This is the lower floor plate of a small robot for dry indoor use, and ten are needed a year. From its centre, with x forward and y left, it takes M3 posts on top at (±44, ±35); under each side a motor bracket 33 mm wide with M3 holes at x ±13 and y 45 and 61 mm out; and a circuit board on loose hexagon spacers, 5.5 mm across flats, at (−49, ±21) and (16, ±23), which must stay in place while the board is lowered, the rear two in line with M3 caster posts below. Six wires rise from each motor at (0, ±28), and either wheel, its middle 100 mm and its inner face 88 mm from the centre, can push up with 40 N.

The plate is a 140 mm disc, 5 mm thick. That leaves 7.6 mm from the outer bracket holes' centres to the rim, and 18 mm from rim to wheel.

I print it flat in PETG, because it needs part-depth features that cut sheet cannot give. Four hexagon pockets, 5.9 mm across and 1 mm deep, hold the spacers upright. Seven bracket holes take heat-set inserts from below, under sloping roofs that print without support; the eighth is plain, for a bolt.

The wires pass through two slots of 20 × 10 mm with chamfered edges. Beside a slot, 103 mm of plate remains. The wheel's push acts 65 mm outside the posts: 40 × 65 = 2,600 N mm on a section modulus of 430 mm³, or about 6 MPa on average, low for PETG.

The part in CadQuery (millimetres):

```python
"""Lower deck."""

import math

import cadquery as cq

SIDES = (-1, 1)  # right, left
M3_CLEAR = 3.4
INSERT_HOLE = 4
INSERT_L = 4
INSERT_CLEAR = 3.2
POST_FLATS = 5.5
LEAD_IN = 0.4
PRINT_PLAY = 0.4  # across, where a piece goes into a printed one
DECK_D, DECK_T = 140, 5
DECK_POSTS = [(x, s * 35) for x in (44, -44) for s in SIDES]
WIRE_SLOT, WIRE_SLOT_Y = (20, 10), 28
BRACKET_HOLE_X, BRACKET_HOLE_YS = 13, (45, 61)
CASTER_X = -49
CASTER_HOLE_Y = 21
CONTROLLER_REAR_HOLES = [(CASTER_X, s * CASTER_HOLE_Y) for s in SIDES]
CONTROLLER_FRONT_HOLES = [(16, s * 23) for s in SIDES]
CONTROLLER_HOLES = CONTROLLER_REAR_HOLES + CONTROLLER_FRONT_HOLES
SPACER_SEAT = 1

BRACKET_HOLES = [(a * BRACKET_HOLE_X, s * y) for s in SIDES for y in BRACKET_HOLE_YS for a in SIDES]
BOLTED_HOLE = (BRACKET_HOLE_X, -BRACKET_HOLE_YS[1])  # this one takes a bolt from above; the others have inserts
INSERT_HOLES = [h for h in BRACKET_HOLES if h != BOLTED_HOLE]

wire_slots = (
    cq.Workplane("XY")
    .pushPoints([(0, s * WIRE_SLOT_Y) for s in SIDES])
    .rect(*WIRE_SLOT)
    .extrude(DECK_T)
    .edges("|Z")
    .fillet(1)
)

roof = (INSERT_HOLE - INSERT_CLEAR) / 2
insert_hole = (
    cq.Workplane("XY")
    .circle(INSERT_HOLE / 2)
    .extrude(INSERT_L + roof)
    .faces(">Z")
    .edges()
    .chamfer(roof)  # sloping roofs print without support
    .val()
)
insert_holes = cq.Workplane("XY").pushPoints(INSERT_HOLES).eachpoint(lambda loc: insert_hole.moved(loc))

deck = (
    cq.Workplane("XY", origin=(0, 0, DECK_T))
    .circle(DECK_D / 2)
    .extrude(-DECK_T)
    .cut(wire_slots)
    .pushPoints(CONTROLLER_HOLES)
    .polygon(6, (POST_FLATS + PRINT_PLAY) / math.cos(math.pi / 6))
    .cutBlind(-SPACER_SEAT)
    .faces("<Z or >Z")
    .edges()
    .chamfer(LEAD_IN)  # the rim, the pockets, and the slots' edges that the wires lie on
    .pushPoints([*DECK_POSTS, *CONTROLLER_HOLES, BOLTED_HOLE])
    .hole(M3_CLEAR)
    .pushPoints(INSERT_HOLES)
    .hole(INSERT_CLEAR)
    .cut(insert_holes)
)

result = deck
```
